A laser scanner looks out through a window in the middle of each long side of a rail cart. Design what carries it from the deck.

- Datum: the centre of the scanner's mounting face, which is upright. The deck's underside is 88 mm above it.
- The scanner is 72 × 72 mm and weighs 0.4 kg. Two M5 screws hold it, 44 mm to each side. Its cable leaves at the centre and needs a 12 mm hole.
- A frame member stands 50 mm behind the mounting face.
- The screws are put in from the front. Nobody can hold a nut behind.
- The scanner stands out of the skirt, so expect a push of 200 N on it.
- It shows through the window. 40 a year.

With the deck above and only 50 mm behind, the simplest shape is an angle. The upright leg carries the scanner, and a foot turns back under the deck to be welded there. The foot reaches 46 mm behind the mounting face, which leaves 4 mm to the frame member.

It is cut from 6 mm S235 and bent once, with an inner radius of 8 mm. The thickness is there for the threads: the M5 holes are tapped straight into the leg, so no nut is needed behind. Strength is no issue. A push of 200 N at 88 mm below the deck gives 18 N m, and on 120 × 6 mm that is 24 MPa.

The 120 mm width leaves 16 mm from each screw to the edge. The leg runs 45 mm below the centre, past the scanner's lower edge. The bracket is painted in the frame's outside colour, with its threads masked.

The model, in build123d:

```python
"""Scanner bracket, about the centre of its mounting face, with y up. The scanner sits on z = 0; the bracket's foot lies under the deck."""

from build123d import *

TREAD_D, FLANGE_D = 350, 390
AXLE_Z = FLANGE_D / 2  # the cart's heights count from the tips of its wheel flanges, which run in grooves beside the sunken rails
RAIL = AXLE_Z - TREAD_D / 2  # head of the rails, which belong to the building
DECK_TOP = RAIL + 550
DECK_T = 12
UNDER = DECK_TOP - DECK_T
MID_SCANNER_Z = 470
BRACKET_T = 6
BRACKET_R = 8
SCANNER_BRACKET = (120, 45, 46)
SCANNER_EARS = 88
SCANNER_CABLE = 12
SIDES = (1, -1)


def outline(corners):
    """A polygon. A third number rounds that corner, or chamfers it if it is negative."""
    with BuildSketch() as sketch:
        Polygon(*[corner[:2] for corner in corners], align=None)
        for x, y, size in (corner for corner in corners if len(corner) == 3):
            vertex = sketch.vertices().sort_by_distance((x, y, 0))[0]
            fillet(vertex, size) if size > 0 else chamfer(vertex, -size)
    return sketch.sketch


def folded(line, thickness, radius):
    """The section of a bent strip; its metal lies to the right of the line."""
    points = [Vector(*point) for point in line]
    ways = [(b - a).normalized() for a, b in zip(points, points[1:])]
    right = [Vector(way.Y, -way.X) for way in ways]
    near, far = [line[0]], [tuple(points[0] + right[0] * thickness)[:2]]
    for point, before, after, a, b in zip(points[1:], ways, ways[1:], right, right[1:]):
        inside = before.cross(after).Z > 0
        near.append((point.X, point.Y, radius if inside else radius + thickness))
        far.append((*tuple(point + (a + b) * (thickness / (1 + a.dot(b))))[:2], radius + thickness if inside else radius))
    return outline([*near, line[-1], tuple(points[-1] + right[-1] * thickness)[:2], *reversed(far)])


SCANNER_TAPS = [(s * SCANNER_EARS / 2, 0, 5) for s in SIDES]

(width, low, foot), top = SCANNER_BRACKET, UNDER - MID_SCANNER_Z
with BuildPart() as bracket:
    extrude(Plane.YZ * folded([(-low, 0), (top, 0), (top, -foot)], BRACKET_T, BRACKET_R), width / 2, both=True)
    for x, y, d in (*SCANNER_TAPS, (0, 0, SCANNER_CABLE)):
        with Locations((x, y)):
            Hole(d / 2)

result = bracket.part
```
